Design the upright that keeps a lifting platform from moving sideways. It stands on a machined plate, 11 mm thick, with a 20 mm hole, and a greased bronze sleeve of 30 mm bore and 66 mm length slides on it. The sleeve's lower end travels from 110 to 160 mm above the plate, and may overrun by 3 mm each way. A flat ceiling moves with the sleeve and is 220 mm above the plate at the bottom of normal travel. Braking can push the sleeve sideways with 600 N. Grit gets into the grease, and the post should outlast several sleeves. We build in 800 of them a year.

Wear by gritty grease decides the material: C45, turned, then induction hardened and ground along the running length. The bronze sleeve is then what wears.

The running part is 29.92 mm, for 0.08 of play. Below it, a 36 mm foot gives a broad seat and ends at 104 mm, 3 mm under the sleeve's lowest overrun. A groove 3 mm wide and 29.2 across lets the grinding wheel run out there. With the sleeve raised, 600 N acts about 84 mm above this section and bends it to only 21 MPa.

The top is at 216 mm. That keeps 55 mm of the raised sleeve engaged, and stays 1 mm under the ceiling when the platform overruns downward.

A 19.95 mm spigot centres the post. It is 9 mm long in an 11 mm plate, so a washer and M10 screw from below clamp the plate and not the spigot. The foot and spigot stay soft for the thread; the top is hardened, since the raised sleeve runs on it.

The model, in build123d:

```python
"""Guide post."""

import math
from build123d import *

HEIGHT = 630
DECK_T = 8
TUBE = 40
STROKE, OVERRUN = 50, 3
BASE_Z = 402
BASE_T = 11
GUIDE_D = 30
GUIDE_FOOT = 36
GUIDE_SPIGOT = 20
RAIL_Z = HEIGHT - DECK_T - TUBE / 2
CORNER_T = 10
NUT_Z = RAIL_Z - TUBE / 2 - CORNER_T  # height over the floor of the lowered sleeve's flange, 6 below the sleeve's top
BUSH_L = 60
NUT_CUP = 15
STOP_T = 8
SCREW_TOP = round(NUT_Z - BASE_Z - NUT_CUP + STROKE + OVERRUN)  # top of the platform's lifting screws, above the plate; the post ends STOP_T higher
GUIDE_SHOULDER, GUIDE_TOP = NUT_Z - BASE_Z - BUSH_L - 2 * OVERRUN, SCREW_TOP + STOP_T
FIT = 0.05
RUN = 0.08
COARSE = {3: 0.5, 4: 0.7, 5: 0.8, 6: 1, 8: 1.25, 10: 1.5}


def broken(points):
    """An outline whose corners with a third number are chamfered by that much."""
    out = []
    for k, p in enumerate(points):
        for q in (points[k - 1], points[(k + 1) % len(points)]) if len(p) > 2 else ():
            part = p[2] / math.dist(p[:2], q[:2])
            out.append((p[0] + (q[0] - p[0]) * part, p[1] + (q[1] - p[1]) * part))
        out += [p] * (len(p) == 2)
    return out


def half_section(points):
    """The sketch of a turned piece, from (radius, z) corners."""
    with BuildSketch(Plane.XZ) as section:
        with BuildLine():
            Polyline(*broken(points), close=True)
        make_face()
    return section.sketch


def tapped_end(d, depth, z=0, way=-1):
    """The corners of a blind tapped hole on the axis, from its point to its mouth at z."""
    core = (d - COARSE[d]) / 2
    drilled = depth + 3 * COARSE[d]
    return [(0, z + way * (drilled + 0.6 * core)), (core, z + way * drilled), (core, z + way * depth), (d / 2, z + way * depth), (d / 2, z)]


END_TAP = 20
GRIND_RELIEF = (GUIDE_D - 0.8, 3)  # diameter and width
GUIDE_OUT = [((GUIDE_D - RUN) / 2, GUIDE_TOP, 1), ((GUIDE_D - RUN) / 2, GUIDE_SHOULDER + GRIND_RELIEF[1]), (GRIND_RELIEF[0] / 2, GUIDE_SHOULDER + GRIND_RELIEF[1]),
             (GRIND_RELIEF[0] / 2, GUIDE_SHOULDER), (GUIDE_FOOT / 2, GUIDE_SHOULDER, 0.5), (GUIDE_FOOT / 2, 0, 0.5),
             ((GUIDE_SPIGOT - FIT) / 2, 0), ((GUIDE_SPIGOT - FIT) / 2, 2 - BASE_T, 1)]
profile = [(0, GUIDE_TOP), *GUIDE_OUT, *tapped_end(10, END_TAP, 2 - BASE_T, 1)[::-1]]

with BuildPart() as part:
    revolve(half_section(profile), Axis.Z)

result = part.part
```
